- One bar is needed a year, for a rover whose two side rockers must turn equally and oppositely. It lies flat inside the body and swings ±8° about an upright pivot.
- Datum: pivot axis, and the bar's lower face.
- Pivot: a bronze bush, 16 mm outside and 14 mm long under a 2 mm flange, is pressed in from above.
- Rods: the ball of an M8 rod end meets the lower face at 162 mm on each side. An M8 screw comes up through each ball, 13 mm beyond it.
- Load: 890 N at each ball, both in the same direction, square to the bar and level.
- Room: side walls 200 mm from the pivot; a fixed beam 16 mm above the lower face.
- Environment: dry, some dust.

The two balls push the same way, so the bar bends most at its pivot: 890 × 0.162 = 144 N m. I therefore make it 44 mm wide there and taper it to 22 mm at the ends. With the 16 mm bore taken out, the middle sees about 34 MPa.

It is 14 mm thick, the bush's length, which also gives the M8 screws 13 mm of thread. The end holes are tapped, so no nuts stand up towards the beam.

Two slots, 122 × 16 mm, save weight. They make the slim legs beside them the critical place. Taken as 5.5 mm thick all along, a leg sees at most 445 N × 53 mm / 71 mm³, about 335 MPa, plus up to 45 MPa of direct pull. That is why I choose 7075-T6, which yields near 500 MPa.

The bar is milled from plate, with 8 mm corner radii, and turned over once for facing.

The model, in build123d:

```python
"""Differential bar."""

from build123d import *

EDGE, LEAD_IN = 0.4, 0.5  # chamfers on turned edges and on milled seats
BOX_Y = 208
CRANK_Z = -34
BAR_T = 14
BALL_SPACER = 6
ROD_Y = BOX_Y + CRANK_Z - BALL_SPACER - 6
DOWN = (Align.CENTER, Align.CENTER, Align.MAX)
CUT = Mode.SUBTRACT
WAYS = {"+X": (1, 0, 0), "-X": (-1, 0, 0), "+Y": (0, 1, 0), "-Y": (0, -1, 0), "+Z": (0, 0, 1), "-Z": (0, 0, -1)}
CENTRE = [(0, 0)]


def spots(way, at, points=CENTRE):
    """Places on the face that looks along way; points are the two other coordinates, in the order x, y, z."""
    k = "XYZ".index(way[1])
    return [Location(Plane((*p[:k], at, *p[k:]), x_dir=(0, 1, 0) if k == 0 else (1, 0, 0), z_dir=WAYS[way])) for p in points]


def broken(section, edge=EDGE):
    """A half section, anticlockwise, with a chamfer on each square outside corner."""
    points = [Vector(p) for p in section]
    if sum(a.cross(b).Z for a, b in zip(points, points[1:] + points[:1])) < 0:
        points.reverse()
    out = []
    for a, b, c in zip(points[-1:] + points[:-1], points, points[1:] + points[:1]):
        u, v = (b - a).normalized(), (c - b).normalized()
        sharp = b.X > 0 and u.cross(v).Z > 0.99 and min((b - a).length, (c - b).length) >= 3 * edge > 0
        out += [b - u * edge, b + v * edge] if sharp else [b]
    return [(p.X, p.Y) for p in out]


def turned(section, edge=EDGE, mode=Mode.ADD):
    with BuildSketch(Plane.XZ) as half:
        Polygon(*broken(section, edge), align=None)
    revolve(half.sketch.faces(), Axis.Z, mode=mode)


def drill(places, d, depth):
    with Locations(*places):
        Cylinder(d / 2, depth, align=DOWN, mode=CUT)


def sink(places, section):
    with BuildPart() as tool:
        turned(section, 0)
    with Locations(*places):
        add(tool.part, mode=CUT)


def lead_in(places, d):
    sink(places, [(0, 0), (d / 2 + LEAD_IN, 0), (d / 2 - LEAD_IN, -2 * LEAD_IN), (0, -2 * LEAD_IN)])


def seat(places, d, depth):
    """A bore that takes a bearing, a shaft or a spigot."""
    drill(places, d, depth)
    lead_in(places, d)


with BuildPart() as bar:
    with BuildSketch():
        Polygon((ROD_Y + 11, -11), (ROD_Y + 11, 11), (0, 22), (-ROD_Y - 11, 11), (-ROD_Y - 11, -11), (0, -22), align=None)
        fillet(vertices(), 8)
        with Locations((-ROD_Y / 2, 0), (ROD_Y / 2, 0)):
            SlotOverall(ROD_Y - 40, 16, mode=CUT)
    extrude(amount=BAR_T)
    seat(spots("+Z", BAR_T), 16, BAR_T)
    drill(spots("+Z", BAR_T, [(-ROD_Y, 0), (ROD_Y, 0)]), 8, BAR_T)

result = bar.part
```
